At each end of a linear ball guide, two streams of 2 mm balls turn back through 180°. This part forms the inner side of both turns. Datum: the guide's centre line, at the height of the ball rows.

- It lies on the end of a steel block. Balls leave the raceways at y ±10.25 and re-enter bores at y ±6.25.
- An outer cap closes the turns. Its half of each ball way is 2.2 across, on a centre-line radius of 2.
- The cap's two 1.55 mm pegs pass through at (±4, −1.4) into the block, and must locate this part too.
- M1.6 screws pass at (±1.8, −0.3).
- Surroundings: channel walls at y ±10.5 and its ceiling at +2.4, both moving at 200 mm/s; fixed body at −3.1, with a pocket 3 wide (y ±1.5) and 0.6 deep under the middle of this part, for a gate's vestige.
- Greased, in dusty air.
- 6,000 a year, two in each product.

Balls slide round the turn, so the part is acetal, which runs well on greased steel. At 6,000 a year it is injection moulded, parted at the face that lies on the block. The gate is in the middle of the underside, where the body's pocket takes a vestige of up to 0.5. Elsewhere round the edge there is only 0.2 to 0.3 of room.

It is a plate 1 mm thick with two half-round humps. Each hump is 1.8 high and has a groove of radius 1.1 round it: the inner wall of a 2.2 way for 2 mm balls. Holes of 2.2 carry the balls through the plate. The outer two are cut through by the plate's edge, since the moving channel closes them on that side.

The outline is 20.5 × 5. It leaves 0.25 to each channel wall, 0.3 to the ceiling and 0.2 to the body. The peg holes are 1.5 for pegs of 1.55, so the press fit lines the humps up with the cap. The screws get 1.8 clearance holes.

The part in CadQuery (millimetres):

```python
"""Return guide. A plate on the block's end with the inner wall of each turn. x = 0 is its outer face."""

import math

import cadquery as cq

CHANNEL_W = 21
RACE_Y = 10.25
TURN_R = 2
BALL_WAY_D = 2.2
RETURN_Y = RACE_Y - 2 * TURN_R
CAP_SCREW_Y = 1.8
CAP_SCREW_Z = -0.3
CAP_HOLE_D = 1.8
CAP_LOW = -2.9
CAP_HIGH = 2.1
RETURN_T = 1
CAP_GAP = 0.25
PEGS = [(s * 4, -1.4) for s in (1, -1)]  # on the guide cover; they press through the return guide into the block
PEG_D = 1.5


def cap_outline():
    """What return guide and guide cover share, seen along the travel; heights are from the ball rows."""
    return (
        cq.Sketch()
        .push([(0, (CAP_LOW + CAP_HIGH) / 2)])
        .rect(CHANNEL_W - 2 * CAP_GAP, CAP_HIGH - CAP_LOW)
        .reset()
        .vertices()
        .fillet(0.4)
        .reset()
        .push([(CAP_SCREW_Y, CAP_SCREW_Z), (-CAP_SCREW_Y, CAP_SCREW_Z)])
        .circle(CAP_HOLE_D / 2, mode="s")
        .reset()
    )


TURNS = [(0, s * (RACE_Y - TURN_R), 0) for s in (1, -1)]  # centres of the two ball turns at one end

outline = (
    cap_outline()
    .push([(s * y, 0) for y in (RACE_Y, RETURN_Y) for s in (1, -1)])
    .circle(BALL_WAY_D / 2, mode="s")
    .reset()
    .push(PEGS)
    .circle(PEG_D / 2, mode="s")
    .reset()
)
guide = cq.Workplane("YZ").placeSketch(outline).extrude(-RETURN_T)

# half a disc with the ball way's groove around it
hump_z = (BALL_WAY_D - 0.4) / 2
hump_r = TURN_R - math.sqrt((BALL_WAY_D / 2) ** 2 - hump_z**2)
hump = (
    cq.Workplane("YZ")
    .moveTo(0, -hump_z)
    .lineTo(hump_r, -hump_z)
    .threePointArc((TURN_R - BALL_WAY_D / 2, 0), (hump_r, hump_z))
    .lineTo(0, hump_z)
    .close()
    .revolve(180, (0, 0, 0), (0, -1, 0))
)
for turn in TURNS:
    guide = guide.union(hump.translate(turn))

result = guide
```
